An air cylinder swings the left jaw lever of a bag gripper. This part joins the cylinder's rod end to the lever's edge.

Take the rod end's eye centre as datum. The ball is 9 mm wide with a 6 mm bore, in a round housing of 20 mm, and the rod comes from above. The lever's flat edge lies 27 mm to the right, upright and square to the eye's plane. It reaches from 13 mm behind the eye's mid-plane to 2 mm in front of it. It has two M5 threads, 5.5 mm behind the mid-plane, one 3 mm above the eye's level and one 12 mm below.

A frame plate stands 22 mm behind the eye, so the rod end's M6 bolt must go in from the front. The rod pushes down with 188 N and pulls up with 158 N at each bag, and the housing must be free to turn by 60°.

Make 120 a year, for a dusty place.

The eye's plane and the lever's edge stand square to each other, so the natural shape is an angle: one leg in front of the ball, one flat on the lever. It is laser cut from 3 mm S235 and bent once, with a 3 mm inside radius. The flange's screw holes are drilled after bending, because they lie close to the bend and would be drawn out of shape.

The front leg touches the ball's face, 4.5 mm in front of the eye's centre, and leaves the housing free behind it. Its root is 27.5 mm wide, so bending in its own plane is slight: 188 × 27 / (3 × 27.5² / 6) = 13 MPa. The load also acts 6 mm behind the plate's middle and twists it. At the 18 mm wide nose that gives 188 × 6 / (18 × 3² / 3) = 21 MPa. The flange has the most to bear: between the bend and the screws the load twists it with its arm of 25.5 mm, which gives 188 × 25.5 / (27.5 × 3² / 3) = 58 MPa. S235 yields in shear at about 136 MPa, but the load reverses at each bag, and reversed shear it endures only to about 100 MPa. That is still well above 58, so it holds.

The flange covers the full depth of the lever's edge. Under a push it bears on its lower end, and the upper screw holds about 188 × 27 / 21.5 = 236 N.

The model, in build123d:

```python
"""Drive crank. X = 0 is the lever's edge, Y = 0 the eye's level and Z = 0 the ball's front face, with Y up and Z to the front: the eye's centre lies at (-27, 0, -4.5)."""

import math
from build123d import *

CLEARANCE = {3: 3.4, 5: 5.5, 6: 6.6, 8: 9}  # holes for metric screws
LEVER_T, LEVER_Z = 15, 9
LEVER_MID = LEVER_Z + LEVER_T / 2
AXIS_Z = 22  # the eye's mid-plane, measured like LEVER_Z from the frame plate's front face
BALL_W = 9
CRANK_BEND_R = 3
CRANK_REACH = 27
CRANK_R = 9
CRANK_W = 27.5
CRANK_T, CRANK_SCREWS = 3, (3, -12)
CRANK_Z = AXIS_Z + BALL_W / 2


def polar(radius, angle, centre=(0, 0)):
    return (centre[0] + radius * math.cos(math.radians(angle)), centre[1] + radius * math.sin(math.radians(angle)))


def bearing_of(a, b):
    return math.degrees(math.atan2(b[1] - a[1], b[0] - a[0]))


def touch(point, centre, radius, side):
    """Where a line from the point touches the circle; side 1 is anticlockwise from the point, seen from the centre."""
    return polar(radius, bearing_of(centre, point) + side * math.degrees(math.acos(radius / math.dist(point, centre))), centre)


def corners(sketch, *points):
    return [sketch.vertices().sort_by_distance((*point, 0))[0] for point in points]


def crank_outline(end=0):
    """The crank seen from the front, its flange's outer face on X = 0; in the flat it runs on to X = end."""
    eye, foot = (-CRANK_REACH, 0), (-CRANK_T - CRANK_BEND_R, CRANK_R - CRANK_W)
    nose = [polar(CRANK_R, 90, eye), polar(CRANK_R, 180, eye), touch(foot, eye, CRANK_R, -1)]
    with BuildSketch(mode=Mode.PRIVATE) as outline:
        with BuildLine():
            ThreePointArc(*nose)
            Polyline(nose[2], foot, (end, foot[1]), (end, CRANK_R), nose[0])
        make_face()
        with Locations(eye):
            Circle(CLEARANCE[6] / 2, mode=Mode.SUBTRACT)
    return outline.sketch


with BuildPart() as crank:
    with BuildSketch(Plane.XZ) as section:
        far, low = -CRANK_REACH - 2 * CRANK_R, LEVER_Z - CRANK_Z
        Polygon((0, CRANK_T), (far, CRANK_T), (far, 0), (-CRANK_T, 0), (-CRANK_T, low), (0, low), align=None)
        fillet(corners(section, (-CRANK_T, 0)), CRANK_BEND_R)
        fillet(corners(section, (0, CRANK_T)), CRANK_BEND_R + CRANK_T)
    extrude(amount=CRANK_W, both=True)
    extrude(crank_outline(), CRANK_Z, both=True, mode=Mode.INTERSECT)
    with Locations(Plane.YZ):
        with Locations(*[(y, LEVER_MID - CRANK_Z) for y in CRANK_SCREWS]):
            Hole(CLEARANCE[5] / 2)

result = crank.part
```
